On the outside of a robot's arm, a 24 mm cable bundle comes out of a window 62 mm wide. The part wanted covers it and carries a saddle for the user's tool conduit, which runs along the arm. The datum is the midpoint between two M6 threads, 46 mm to each side, in machined faces on the arm. Spacer sleeves 25 mm long stand on these faces, and a second sheet lies on top of the part, from 12 mm on the shoulder side of the screws toward the elbow. The window runs from 94 mm on the shoulder side of the datum to 82 mm on the elbow side, and the second sheet covers its elbow end. The saddle's two M4 screws are 66 mm toward the shoulder, 27 mm to each side. Fitters may push on any edge with 500 N. Oily factory air; 300 a year.

The two screws are the only hold, so the part is a cantilever. It is 172 mm wide, in 4 mm S355, and reaches 105 mm toward the shoulder. A 500 N push at that edge makes 52.5 N m. Across the two screw holes the section modulus is 423 mm³, so the nominal stress is 124 MPa, about a third of the yield.

Laser cutting and three folds make it, and powder coat protects it. Round the screws it is flat, so the second sheet can lie on it. From there it steps up 15 mm to the flat that takes the saddle, and its far edge slopes back down by 8 mm.

The saddle's screws are tapped directly into the sheet. Four millimetres hold more than five turns of M4, and no nut stands out on the cable side. Two 4.5 mm holes beside the saddle take cable ties.

The model, in build123d:

```python
"""Upper cable plate. x runs along the arm toward the elbow, and z points out of the arm; the brief's datum is at (546, 0, 265)."""

import math
from collections import namedtuple
from build123d import *

Cut = namedtuple("Cut", "kind frame d top bottom spots inner lead pitch", defaults=([(0, 0)], 0, 0, 0))
Bolts = namedtuple("Bolts", "size length seat face spots standard", defaults=([(0, 0)], "ISO4762"))
Sheet = namedtuple("Sheet", "thick plane section legs windows", defaults=({},))


def oblong(x0, x1, y0, y1, radius=0):
    return [(x0, y0, radius), (x1, y0, radius), (x1, y1, radius), (x0, y1, radius)]


def mirrored(half):
    """Points, followed by their mirror images across x = 0."""
    return [*half, *((-p[0], *p[1:]) for p in half[::-1] if p[0])]


def shifted(frame, x=0, y=0, z=0, turn=0):
    return Plane(frame.location * Pos(x, y, z) * Rot(0, 0, turn))


def flipped(frame):
    return Plane(frame.origin, frame.x_dir, -frame.z_dir)


def tapped(bolts, frame=Plane.XY, through=0):
    way = math.copysign(1, bolts.seat - bolts.face)
    tip = bolts.seat - way * (bolts.length + math.ceil(1.5 * PITCH[bolts.size]))
    return Cut("tap through" if through else "tap", frame, bolts.size, bolts.face, bolts.face - way * through if through else tip, bolts.spots)


def cleared(bolts, frame=Plane.XY):
    return Cut("drill", frame, CLEARANCE[bolts.size], bolts.seat, bolts.face, bolts.spots)


def thread(cut):
    """Pitch and tap drill."""
    return (cut.pitch, cut.d - cut.pitch) if cut.pitch else (PITCH[cut.d], TAP_DRILL[cut.d])


UP = Plane.XY
SIDE = Plane.XZ
PLATE_SHEET = 4
PITCH = {3: 0.5, 4: 0.7, 5: 0.8, 6: 1, 8: 1.25, 10: 1.5, 12: 1.75, 16: 2}
TAP_DRILL = {3: 2.5, 4: 3.3, 5: 4.2, 6: 5, 8: 6.8, 10: 8.5, 12: 10.2, 16: 14}
CLEARANCE = {3: 3.4, 4: 4.5, 5: 5.5, 6: 6.6, 8: 9, 10: 11, 12: 13.5, 16: 17.5}
DRILL_POINT, JIG_DRILL_POINT = 140, 118
SADDLE_FOOT = 4
SADDLE_BOLTS = Bolts(4, 8, SADDLE_FOOT, 0, [(0, -27), (0, 27)], "ISO7380")
PLATE_HALF, PLATE_HOLES = 86, 46
ALONG_ARM = Plane((0, 0, 0), (0, 0, 1), (0, -1, 0))
UPPER_PLATE = Sheet(PLATE_SHEET, ALONG_ARM, [(441, 297), (458, 305), (514, 305), (529, 290), (558, 290)], [(-PLATE_HALF, PLATE_HALF)] * 4)
UPPER_PLATE_BOLTS = Bolts(6, 40, 298, 265, mirrored([(PLATE_HOLES, 546)]), "ISO7380")
UPPER_TIE_HOLES = Cut("drill", SIDE, 4.5, 309, 305, [(52, 498), (60, 476)])
TOOL_SADDLES = [shifted(SIDE, 0, 198, 274, 90), shifted(SIDE, 0, 480, 309, 90)]  # for the user's tool conduit


def path(points):
    """A closed outline as (start, middle of the arc or None, end); a third number rounds that corner."""
    corners = []
    for before, here, after in zip([points[-1], *points], points, [*points[1:], points[0]]):
        at = Vector(here[:2])
        a, b = (Vector(before[:2]) - at).normalized(), (Vector(after[:2]) - at).normalized()
        if len(here) < 3 or not here[2]:
            corners.append((at, None, at))
            continue
        half = math.acos(a.dot(b)) / 2
        back = here[2] / math.tan(half)
        corners.append((at + a * back, at + (a + b).normalized() * (here[2] / math.sin(half) - here[2]), at + b * back))
    runs = [run for this, following in zip(corners, [*corners[1:], corners[0]]) for run in (this, (this[2], None, following[0]))]
    return [run for run in runs if (run[2] - run[0]).length > 1e-6]


def drawn(runs, plane=UP):
    with BuildSketch(plane) as face:
        with BuildLine() as line:
            add([Edge.make_line(a, b) if middle is None else Edge.make_three_point_arc(a, middle, b) for a, middle, b in runs])
        make_face()
    return face.sketch


def sketch(points, plane=UP):
    return drawn(path(points), plane)


def spin(points, frame=UP, mode=Mode.ADD):
    """Revolves an outline of (radius, z) about the frame's z."""
    return revolve(sketch(points, Plane(frame.origin, frame.x_dir, -frame.y_dir)), Axis(frame.origin, frame.z_dir), mode=mode)


def slab(points, frame, start, end, draft=0, edge=0, mode=Mode.ADD):
    """Extrudes an outline from start to end along the frame's z, with draft, and rounds its far edge."""
    way = frame.z_dir * math.copysign(1, end - start)
    plane, points = (frame.offset(start), points) if end > start else (flipped(frame.offset(start)), [(p[0], -p[1], *p[2:]) for p in points])
    with BuildPart() as lump:
        extrude(sketch(points, plane), abs(end - start), taper=draft)
        if edge:
            fillet(lump.faces().sort_by(Axis((0, 0, 0), way))[-1].edges(), edge)
    add(lump.part, mode=mode)


def cut_outline(cut):
    """(radius, depth) of what a round cut takes away."""
    r, depth, lead = cut.d / 2, abs(cut.top - cut.bottom), cut.lead
    if cut.kind in ("tap", "ream"):
        core, past = (thread(cut)[1] / 2, 2 * thread(cut)[0]) if cut.kind == "tap" else (r - 0.1, 1)
        return [(0, 0), (r, 0), (r, depth), (core, depth), (core, depth + past), (0, depth + past + core / math.tan(math.radians(DRILL_POINT / 2)))]
    if cut.kind == "ream jig":
        return [(0, 0), (r, 0), (r, depth), (r - 0.1, depth), (0, depth + (r - 0.1) / math.tan(math.radians(JIG_DRILL_POINT / 2)))]
    if cut.kind in ("spigot", "spigot sunk", "back face", "channel"):
        return [(cut.inner / 2 - lead, 0), (r, 0), (r, depth), (cut.inner / 2, depth), (cut.inner / 2, lead)]
    return [(0, 0), (r + lead, 0), (r, lead), (r, depth), (0, depth)]


def machine(cuts):
    """Faces, seats, pockets, slots, holes and threads."""
    tools = []
    for cut in cuts:
        if cut.kind in ("flat", "recess"):
            tools.append(extrude(sketch(cut.spots, cut.frame.offset(cut.bottom)), cut.top - cut.bottom, mode=Mode.PRIVATE))
            continue
        if cut.kind == "slot":
            with BuildSketch(cut.frame.offset(cut.bottom)) as slot:
                SlotCenterToCenter(math.dist(*cut.spots), cut.d)
            tools.append(extrude(slot.sketch, cut.top - cut.bottom, mode=Mode.PRIVATE))
            continue
        way = math.copysign(1, cut.top - cut.bottom)
        tool = spin([(r, cut.top - way * depth) for r, depth in dict.fromkeys(cut_outline(cut))], mode=Mode.PRIVATE)
        tools += [cut.frame.location * Pos(*spot) * tool for spot in cut.spots]
    add(tools, mode=Mode.SUBTRACT)


def legs(sheet):
    """For each leg of a folded sheet: its plane, its outline between the bends, where it starts and ends, and the angle of the next bend."""
    ways = [Vector(b[0] - a[0], 0, b[1] - a[1]) for a, b in zip(sheet.section, sheet.section[1:])]
    angles = [0, *(math.degrees(math.atan2(b.cross(a).Y, a.dot(b))) for a, b in zip(ways, ways[1:])), 0]
    backs = [sheet.thick * (2 if a > 0 else 1) * math.tan(math.radians(abs(a) / 2)) for a in angles]
    found = []
    for k, (corner, way, leg) in enumerate(zip(sheet.section, ways, sheet.legs)):
        start, end = backs[k], way.length - backs[k + 1]
        points = oblong(start, end, *leg) if isinstance(leg, tuple) else [(min(max(p[0], start), end), *p[1:]) for p in leg]
        found.append((Plane((corner[0], 0, corner[1]), way, way.cross(Vector(0, 1, 0))), points, start, end, angles[k + 1]))
    return found


def bend_span(leg, following):
    edges = [[p[1] for p in points if abs(p[0] - u) < 1e-6] for points, u in ((leg[1], leg[3]), (following[1], following[2]))]
    return max(map(min, edges)), min(map(max, edges))


def own(cuts, frame):
    """Cuts given in a link, as seen from a piece that stands at frame."""
    return [cut._replace(frame=Plane(frame.location.inverse() * cut.frame.location)) for cut in cuts]


def folded(sheet):
    """Legs, windows and bends."""
    found = legs(sheet)
    for k, (plane, points, _, end, angle) in enumerate(found):
        slab(points, plane, 0, sheet.thick)
        for window in sheet.windows.get(k, []):
            slab(window, plane, 0, sheet.thick, mode=Mode.SUBTRACT)
        if angle:
            edge = sketch(oblong(*bend_span(found[k], found[k + 1]), 0, sheet.thick), Plane(plane.from_local_coords((end, 0, 0)), plane.y_dir, plane.x_dir))
            centre = plane.from_local_coords((end, 0, sheet.thick * (2 if angle > 0 else -1)))
            revolve(edge, Axis(centre, plane.y_dir * -angle), abs(angle))


def saddle_threads(sheet, *saddles):
    return [tapped(SADDLE_BOLTS, at, through=sheet.thick) for at in saddles]


UPPER_PLATE_HOLES = own([cleared(UPPER_PLATE_BOLTS, SIDE), *saddle_threads(UPPER_PLATE, TOOL_SADDLES[1]), UPPER_TIE_HOLES], ALONG_ARM)

with BuildPart() as plate:
    folded(UPPER_PLATE)
    machine(UPPER_PLATE_HOLES)

result = plate.part
```
